Where a robot's cable harness leaves a hollow casting, a cable gland clamps it. This part holds the gland. One design must serve two places on each robot, so 800 are needed a year.

From the centre of the gland:

- Both castings offer two M6 threads, 72 mm to either side on one line.
- In the first place the part covers an opening 120 mm long on that line and 56 mm wide.
- In the second it bridges a larger hole and must go inside a round bore of 180 mm, centred on the gland.
- The gland has an M40 × 1.5 thread 10 mm long, and a lock nut 5 mm high behind the wall.
- It takes the weight and the tugging of the harness, in a dusty hall.

A flat plate does both jobs. It is laser-cut from 3 mm mild steel and painted. With the 5 mm nut behind it, 3 mm uses 8 of the gland's 10 mm of thread.

The width is 62 mm, which laps the 56 mm opening by 3 mm on each side. The length is 166 mm, which leaves metal beyond the screw holes. The round bore limits the corners: rounded to 8 mm, they reach 86.4 mm from the centre, inside the bore's 90.

The gland passes a 40.5 mm hole, and the M6 screws pass 6.6 mm holes. The plate is symmetrical, so it can't be fitted the wrong way round.

The part in FreeCAD (millimetres):

```python
"""Arm cable plate."""

import FreeCAD as App
import Part
from FreeCAD import Vector

M6_CLEAR = 6.6
SHEET = 3


def centred(long, wide, high, radius):
    """A plate on the XY plane, centred on the origin, with rounded corners."""
    plate = Part.makeBox(long, wide, high, Vector(-long / 2, -wide / 2, 0))
    upright = [e for e in plate.Edges if e.BoundBox.ZLength > high / 2]
    return plate.makeFillet(radius, upright)


OUTLET_SCREWS = ((0, -72), (0, 72))
thick = SHEET
holes = [(M6_CLEAR, OUTLET_SCREWS), (40.5, [(0, 0)])]

piece = centred(62, 166, thick, 8)
for d, places in holes:
    for x, y in places:
        piece = piece.cut(Part.makeCylinder(d / 2, thick + 2, Vector(x, y, -1)))

result = piece
Part.show(result)
```
